House the controllers, computer, contactors and fan of a cleaning robot, about 100 W of heat in all, in a narrow space between two uprights and a water tank.

Datum: the uprights' front faces, and the floor. Each upright has two M4 threads, 180 mm from the centre line, at heights 400 and 725 mm. A crossbar joins the uprights from height 470 to 500 mm, flush with their front faces, so nothing may stand out behind the box there. The tank's wall is 66 mm ahead; the tank lifts out for service, and then everything must be reached from the front. Usable width is 460 mm, height from 333 to 785 mm. The units stand up to 52 mm tall. An 80 mm fan blows in from behind at height 700, 115 mm to the robot's right of the centre line, and a battery switch's 36 mm knob must reach through to the rear at height 690, 129 mm to the left. Cables go to lid, battery and chassis. Water may drip from above. 1,500 a year.

Service from the front asks for a shallow tray that opens forward, with a separate cover. It is 394 mm wide and 422 mm high. The sides stand about 54 mm in front of the back panel, and the roof runs on past them as eaves, so that drips fall clear of the cover. The eaves end 62 mm ahead of the uprights, 4 mm short of the tank.

At its two ends the roof alone doesn't keep drips out. It stops 1 mm short of the sides' outer faces, and its bend needs a notch at each rear corner, which leaves a hole of about 4 x 6 mm that is open from above. Sides that ended level with these notches would leave gaps 4 mm high, so they rise 3.5 mm further, to 0.5 mm under the roof. Polyurethane sealant closes both seams and both rear corners. It goes on before anything is fitted, and is wiped flush behind, where the box lies on the uprights, and on the sides' outer faces, which the cover's flanges lap with 0.5 mm of room.

Cables leave through roof, sides, floor and back, never through the front, so the cover comes off with nothing attached. Roof and side openings are sized for sealed entries. The fan has a 76 mm hole in the back, and its air leaves through ten slots in the floor, where drips can't enter. The knob has a 37 mm hole.

The box is 2 mm galvanised sheet, laser cut and bent, so it needs no paint. Units screw to pressed-in M4 nuts, whose holes come with the cut. At this volume a press tool wouldn't pay.

CAD program (CadQuery, mm):

```python
"""Electronics box. A tray that opens forward. Its roof has eaves over the cover.

x points forward, y left from the centre line and z up from the floor. The uprights' front faces lie at x = -350.
"""

import cadquery as cq

SIDES = (1, -1)
RAIL_Y = 180
POST_FRONT = -350
CLINCH_D = 5.4  # hole of a self-clinching nut
BOX_Y, BOX_LOW, BOX_TOP, BOX_DEPTH, BOX_T = 197, 350, 772, 56, 2
BOX_BACK = POST_FRONT + BOX_T

# places on the back are (y, z)
BOX_SCREWS = [(side * RAIL_Y, z) for side in SIDES for z in (400, 725)]
BOX_PILLARS = [(145, 757), (-145, 757), (-150, 620), (90, 420)]  # with the dirty tank out a driver reaches all four, and the cover comes 8 forward and straight up
FAN_AT, FAN_SIDE, FAN_PITCH = (-115, 700), 80, 71.5
FAN_SCREWS = [(FAN_AT[0] + y * FAN_PITCH / 2, FAN_AT[1] + z * FAN_PITCH / 2) for y in SIDES for z in SIDES]
AIR_SLOTS = [(POST_FRONT + 30, side * (140 + 10 * k)) for side in SIDES for k in range(5)]
CONTROL_BOARD, BOARD_AT = (160, 100), (70, 590)
BOARD_POSTS = [(BOARD_AT[0] + y * (CONTROL_BOARD[0] / 2 - 5), BOARD_AT[1] + z * (CONTROL_BOARD[1] / 2 - 5)) for y in SIDES for z in SIDES]
UNITS = {  # bought units with an ear at each end: length, width and height of the case, then its places
    "Computer": ((150, 110, 48), (12, 700)), "Modem": ((60, 50, 25), (118, 384)), "Converter": ((80, 48, 32), (-105, 380)),
    "Safety controller": ((100, 80, 45), (-78, 588)), "Traction controller": ((130, 90, 45), (-80, 451)), "Brush controller": ((60, 60, 35), (115, 463)),
    "Contactor": ((46, 50, 52), (34, 460), (34, 405)), "Precharge resistor": ((30, 16, 16), (128, 421)), "Fuse holder": ((46, 26, 30), (-115, 644)),
    "Turbine relay": ((32, 32, 40), (-100, 522))}
ISOLATOR_L, ISOLATOR_AT = 56, (129, 690)  # stands upright, with its ears above and below
KNOB_D = 36
UNIT_SCREWS = [(y + side * (size[0] / 2 + 6), z) for size, *places in UNITS.values() for y, z in places for side in SIDES]
UNIT_SCREWS += [(ISOLATOR_AT[0], ISOLATOR_AT[1] + side * (ISOLATOR_L / 2 + 6)) for side in SIDES]
BOX_NUTS, STANDOFF_D = UNIT_SCREWS + BOX_PILLARS, 4.2
HARNESS_SLOT = (POST_FRONT + 30, 0, 30, 250)  # x, y, length and width
BOX_WAY = (-15, 520)


def holes(places, d):
    """Cutters for holes through the back."""
    return cq.Workplane("YZ", origin=(POST_FRONT, 0, 0)).pushPoints(places).circle(d / 2).extrude(BOX_T)


def block(x, y, z):
    """A box between two values on each axis."""
    return cq.Workplane("XY").box(x[1] - x[0], y[1] - y[0], z[1] - z[0], centered=False).translate((x[0], y[0], z[0]))


def folded(work, low, high, low_front, high_front):
    """The section of a bent sheet: the back, and a flange forward from each end of it."""
    t, r = BOX_T, 2 * BOX_T  # the inner radius is t, the outer one r
    x = POST_FRONT
    return (
        work.moveTo(low_front, low)
        .lineTo(x + r, low)
        .tangentArcPoint((x, low + r), relative=False)
        .lineTo(x, high - r)
        .tangentArcPoint((x + r, high), relative=False)
        .lineTo(high_front, high)
        .lineTo(high_front, high - t)
        .lineTo(x + r, high - t)
        .tangentArcPoint((x + t, high - r), relative=False)
        .lineTo(x + t, low + r)
        .tangentArcPoint((x + r, low + t), relative=False)
        .lineTo(low_front, low + t)
        .close()
    )


front, side = BOX_BACK + BOX_DEPTH - 1.5, BOX_Y - 1
eaves = BOX_BACK + BOX_DEPTH + BOX_T + 2
upright = folded(cq.Workplane("XZ"), BOX_LOW, BOX_TOP, front, eaves).extrude(BOX_Y - 6, both=True)
across = folded(cq.Workplane("XY", origin=(0, 0, BOX_LOW + 6)), -BOX_Y, BOX_Y, front, front).extrude(BOX_TOP - BOX_LOW - 8.5)  # the sides end 0.5 under the roof; sealant closes these seams and the rear corners

box = (
    across
    .cut(block((BOX_BACK - BOX_T, BOX_BACK + BOX_T), (2 * BOX_T - BOX_Y, BOX_Y - 2 * BOX_T), (BOX_TOP - 6, BOX_TOP)))  # between the sides' bends, room for the roof's bend
    .union(upright)
    .union(block((BOX_BACK + 6, eaves), (-side, side), (BOX_TOP - BOX_T, BOX_TOP)))
)

# grommet and glands
box_grommet = cq.Workplane("XY", origin=(*HARNESS_SLOT[:2], BOX_LOW)).rect(*HARNESS_SLOT[2:]).extrude(BOX_T).edges("|Z").fillet(12)
roof_gland = cq.Workplane("XY", origin=(HARNESS_SLOT[0], 0, BOX_TOP - BOX_T)).rect(24, 366).extrude(BOX_T).edges("|Z").fillet(8)
side_glands = cq.Workplane("XZ", origin=(BOX_BACK + 22, 0, 582)).rect(24, 76).extrude(BOX_Y, both=True).edges("|Y").fillet(8)
air_slots = cq.Workplane("XY", origin=(0, 0, BOX_LOW)).pushPoints(AIR_SLOTS).slot2D(34, 5).extrude(BOX_T)
box = box.cut(box_grommet).cut(roof_gland).cut(side_glands).cut(air_slots)

box = (
    box.cut(holes([BOX_WAY], 30))
    .cut(holes([FAN_AT], FAN_SIDE - 4))
    .cut(holes([ISOLATOR_AT], KNOB_D + 1))
    .cut(holes(BOX_SCREWS, 5))
    .cut(holes(BOX_NUTS + FAN_SCREWS, CLINCH_D))
    .cut(holes(BOARD_POSTS, STANDOFF_D))
)

result = box
```
